This duct forms the mouth of a blower's body and carries its removable tube. Distances run downstream from its rear face, in mm.

- Housing, two halves closing sideways: grips a 97 neck from 2.7 to 16.5 and must hold the part both ways. Its front face is at 21.5, with a 97.4 opening. Keys 1.5 thick, left and right, reach in to radius 49.3 from -3 to 4.
- Upstream duct: 91.8 outside, enters 7.
- Tube: starts at 48.5, bore 103.6. Two opposite channels inside, 3 deep, 12 wide at the bore and 8.5 at the roof, end in 6 mm holes centred at 74, left and right.
- Screen: 97.4 across, 5 thick, rear face at 115; two 2.9 x 13 screws on radius 42, top and bottom.
- Lining: foam, 4 thick, from 28 to 88, on a bore of about 97.

Sun, knocks, damp; 100,000 a year.

It is a visible piece that gets knocked each time the tube goes on, so I mould it in ASA. Two side slides form the outside, and a core from each end the bore.

To hold it both ways I use a flange at the rear, 104 mm across, behind the housing's grip, and a shoulder at 21.7 mm in front of the housing's face. Each has 0.2 mm of play. Two 2 mm notches in the flange take the keys.

The spigot is 102.8 mm across, 0.8 mm less than the tube's bore. Two studs stand on it at 74 mm. Their shoulders are 2.8 mm high and run in the 3 mm channels. Their tips reach 4 mm, so they drag lightly on the roof and click into the holes. They lie along the slides' travel and are cored.

The bore widens from 96.2 to 98.2 mm towards the front, which gives draft. Two bosses, 12 mm long on thin webs, take the screen's screws. Three ribs, 112 mm across, ring the outside behind the tube.

CAD program (OpenSCAD, mm):

```openscad
// Diffuser.

$fn = 96;

WALL = 2.5;
RIB = 1.5;
PLAY = 0.2;
MOUTH = 412.5;
DIFFUSER_X = 391;
DIFFUSER_L = 122;
NECK_R = 48.5;
FLANGE_R = 52;
SPIGOT_R = 51.4;
STEP_X = 24.3;
COLLAR_RIBS = [24.5, 34, 43];
COLLAR_R = 56;
SCREEN_X = 115;
SCREEN_BOSS = 42;
SCREEN_BOSS_L = 12;
TUBE_X = 439.5;
STUD_X = 25.5;
STUD = [[6.8, -1.3], [4.5, 2.8], [3.55, 2.8], [2.35, 4]];  // [radius, height]; its tip clicks into the detent

ROUND_FN = 192;  // facets of the large radii
eps = 0.01;

end = DIFFUSER_L;
shoulder = MOUTH + PLAY - DIFFUSER_X;

// The shape and its copy half a turn around x.
module around() {
    for (a = [0, 180]) rotate([a, 0, 0]) children();
}

// A cone along x, on the axis of each of the screen's bosses.
module rod(radius, start, end, taper_to) {
    around()
        translate([start, 0, SCREEN_BOSS])
            rotate([0, 90, 0])
                cylinder(h = end - start, r1 = radius, r2 = taper_to);
}

module studs(x, radius, profile) {
    around()
        translate([x, radius, 0])
            rotate([-90, 0, 0])
                rotate_extrude()
                    polygon(concat(
                        [[0, profile[0][1]]],
                        profile,
                        [[0, profile[len(profile) - 1][1]]]
                    ));
}

// The room that runs back from the screen's bosses through the diffuser's neck.
module behind_bosses() {
    rod(3.95, STEP_X - eps, SCREEN_X - SCREEN_BOSS_L, 3.1);
}

// Section of a collar rib, rounded at the top and rooted in the spigot's wall.
module collar_rib(x) {
    root = 2;
    flare = 0.1 + 0.3 * root / (COLLAR_R - SPIGOT_R);
    offset(r = 0.8, $fn = 32) offset(delta = -0.8)
        polygon([
            [x - flare, SPIGOT_R - root],
            [x + 0.2, COLLAR_R],
            [x + WALL - 0.2, COLLAR_R],
            [x + WALL + flare, SPIGOT_R - root]
        ]);
}

// webs of the screen's bosses
module webs() {
    difference() {
        around()
            translate([0, 0, SCREEN_BOSS + 2])
                linear_extrude(height = 6)
                    polygon([[STEP_X - 1, -1.45], [SCREEN_X, -0.6], [SCREEN_X, 0.6], [STEP_X - 1, 1.45]]);
        behind_bosses();
        rotate([0, 90, 0]) cylinder(h = STEP_X, r = NECK_R - 2.3, $fn = ROUND_FN);
    }
}

// Half section, with x along the axis and y as the radius.
module profile() {
    polygon([
        [0, NECK_R - 2.25], [0.1, FLANGE_R], [WALL - 0.1, FLANGE_R], [WALL, NECK_R],
        [shoulder, NECK_R], [shoulder + 0.1, SPIGOT_R],
        [end - 3, SPIGOT_R], [end, SPIGOT_R - 0.8], [end, SPIGOT_R - 2.3],
        [STEP_X, SPIGOT_R - 3.3], [STEP_X, NECK_R - 2.5]
    ]);
    for (x = COLLAR_RIBS) collar_rib(x);
}

difference() {
    union() {
        rotate([0, 90, 0])
            rotate_extrude($fn = ROUND_FN)
                mirror([1, -1]) profile();
        webs();
        rod(3.05, SCREEN_X - SCREEN_BOSS_L, SCREEN_X, 2.9);
        studs(TUBE_X + STUD_X - DIFFUSER_X, SPIGOT_R, STUD);
    }

    rod(1.1, SCREEN_X - SCREEN_BOSS_L - eps, SCREEN_X + eps, 1.25);
    studs(TUBE_X + STUD_X - DIFFUSER_X, SPIGOT_R, [[1.4, 0], [1.5, 5]]);

    // notches for the housing's keys
    for (y = [FLANGE_R, -FLANGE_R])
        translate([0, y, 0]) cube([8, 6, RIB + 0.5], center = true);
}
```
